A robot arm's first joint has to stand on its column, and your piece goes between them. Heights are from the column's top; x is the column's front.

Below: a steel plate, 250 mm square with 10 mm corner radii and a 90 mm hole for cables. It has M12 threads at (±90, ±90) and four more on a 68 mm radius at 45°, and two 8 mm dowels on that radius along x.

Above: the joint's flange rests at 105. Its spigot is 195.86 mm across and 22 long. Twelve M8 countersunk screws enter it radially, 11 below the face, the first at 15°. A 6 mm clocking pin sits at x. A rubber band, 22 wide and 2.8 thick, covers the screws. It is moulded 214.4 across inside and 220 outside, is stretched into place and mustn't stand out there.

The arm tips with up to 1.2 kN m. Dusty hall; 300 a year. Nothing may overhang the plate.

The piece turns a square bolt pattern into a round socket and must let cables through, so it is a hollow cone on a square flange. Milled from solid it would be mostly chips, and 300 a year don't pay for a die. It is sand-cast in A356, then milled and drilled.

The flange is 249 mm square, just inside the plate. The outer M12 screws sit in 22 mm scallops in the cone and the inner four on a 14 mm floor, reached from above before the joint goes on. If two outer screws alone resist tipping about the far edge, each takes 1.2 × 10⁶/(2 × 214) = 2.8 kN, little for an M12.

The socket is bored to 196 mm and 24 mm deep, so the flange seats on the rim and not on the spigot's end. A rebate 216 mm across takes the band, which stretches to 221.6 outside, just within the 222 of the cone's top. The rebate leaves 10 mm of wall for the countersinks, and apart from a recess on one side the wall thickens toward the flange, where the bending is greatest.

The part in OpenSCAD (millimetres):

```openscad
// Arm foot.

$fn = 48;
TURNED_FN = 144;
eps = 0.01;

CLEAR_M8 = 9;
CLEAR_M12 = 13.5;

radius = 112;  // round neck
socket = 98;  // radius that takes the next link's spigot
spigot = 22;  // length of the spigot, and width of the band
radial_m = 8;  // screws under the band
pin = 6;  // clocking pin
screws = 12;

PIN_PLAY = 0.2;  // of a clocking pin in the socket, whose countersunk screws centre the spigot
LEAD_IN = 0.5;
CAST_STOCK = 2.5;
BAND_T = 2;

branch_r = radius - 2;
band_r = branch_r - BAND_T;

FOOT_H = 105;
FOOT_SIDE = 249;
FOOT_CORNER = 10;
FOOT_FLANGE = 9;
FOOT_TAPER = 2;
FOOT_CONE = 124;
FOOT_FLOOR = 14;
FOOT_BORE = 90;
FOOT_BOLTS = [for (x = [-90, 90], y = [-90, 90]) [x, y]];
FOOT_SCALLOP = 22;
FOOT_INNER_BOLTS = circle_of(68, 4, 45);
FOOT_DOWELS = circle_of(68, 2);
FOOT_DOWEL = 8;
FOOT_RECESS = [90, 30, 34, 104];  // width, height, height of its middle, its floor from the axis
FOOT_RECESS_R = 6.5;

// Mouth of the countersinks under a band, for ISO 10642 heads.
sink = 2.24 * radial_m + 1;

// Points evenly spaced round a circle.
function circle_of(radius, count, start = 0) =
    [for (k = [0 : count - 1]) radius * [cos(start + 360 * k / count), sin(start + 360 * k / count)]];

module discs(d, at = [[0, 0]]) {
    for (p = at)
        translate(p)
            circle(d = d);
}

// Places its children on a cylinder about the z axis, looking outward.
module radial(radius, z, angle) {
    rotate([0, 0, angle])
        translate([radius, 0, z])
            rotate([0, 90, 0])
                children();
}

module flange() {
    c = FOOT_SIDE / 2 - FOOT_CORNER;
    hull()
        for (x = [-c, c], y = [-c, c])
            translate([x, y, 0])
                cylinder(r1 = FOOT_CORNER, r2 = FOOT_CORNER - FOOT_FLANGE * tan(FOOT_TAPER), h = FOOT_FLANGE);
}

// The cone with its room, the socket for a spigot and the rebate for its band.
module neck() {
    foot_z = FOOT_FLANGE - 1;
    rebate_z = FOOT_H - spigot;
    socket_z = rebate_z - 2;
    room_low = [socket - 6, FOOT_FLOOR + 6];
    room_high = [socket - CAST_STOCK, FOOT_H];
    room_r = lookup(socket_z, [[room_low.y, room_low.x], [room_high.y, room_high.x]]);

    rotate_extrude($fn = TURNED_FN)
        polygon([
            [0, foot_z],
            [FOOT_CONE, foot_z],
            [FOOT_CONE, FOOT_FLANGE],
            [branch_r + 1, rebate_z],
            [band_r, rebate_z],
            [band_r, FOOT_H],
            [socket + LEAD_IN, FOOT_H],
            [socket, FOOT_H - LEAD_IN],
            [socket, socket_z],
            [room_r, socket_z],
            room_low,
            [socket - 12, FOOT_FLOOR],
            [0, FOOT_FLOOR]
        ]);
}

module scallops() {
    translate([0, 0, FOOT_FLANGE - 2])
        linear_extrude(FOOT_H)
            discs(FOOT_SCALLOP, FOOT_BOLTS);
}

module floor_holes() {
    translate([0, 0, -eps])
        linear_extrude(FOOT_FLOOR + 2 * eps) {
            discs(FOOT_BORE, $fn = TURNED_FN);
            discs(CLEAR_M12, concat(FOOT_BOLTS, FOOT_INNER_BOLTS));
            discs(FOOT_DOWEL, FOOT_DOWELS);
        }
}

// Countersunk screw holes and the pin hole under the band.
module band_holes() {
    middle = FOOT_H - spigot / 2;
    depth = band_r - socket + 2;
    hole_r = CLEAR_M8 / 2;

    for (k = [0 : screws - 1])
        radial(band_r, middle, 360 * (k + 0.5) / screws)
            rotate_extrude()
                polygon([
                    [0, -depth],
                    [hole_r, -depth],
                    [hole_r, hole_r - sink / 2],
                    [sink / 2 + eps, eps],
                    [0, eps]
                ]);
    radial(band_r, middle, 0)
        translate([0, 0, -depth])
            cylinder(d = pin + PIN_PLAY, h = depth + eps);
}

module recess() {
    translate([0, -FOOT_RECESS[3], FOOT_RECESS[2]])
        rotate([90, 0, 0])
            linear_extrude(30)
                offset(r = FOOT_RECESS_R)
                    square([FOOT_RECESS[0] - 2 * FOOT_RECESS_R, FOOT_RECESS[1] - 2 * FOOT_RECESS_R], center = true);
}

module arm_foot() {
    difference() {
        union() {
            flange();
            difference() {
                neck();
                scallops();
            }
        }
        union() {
            floor_holes();
            band_holes();
            recess();
        }
    }
}

arm_foot();
```
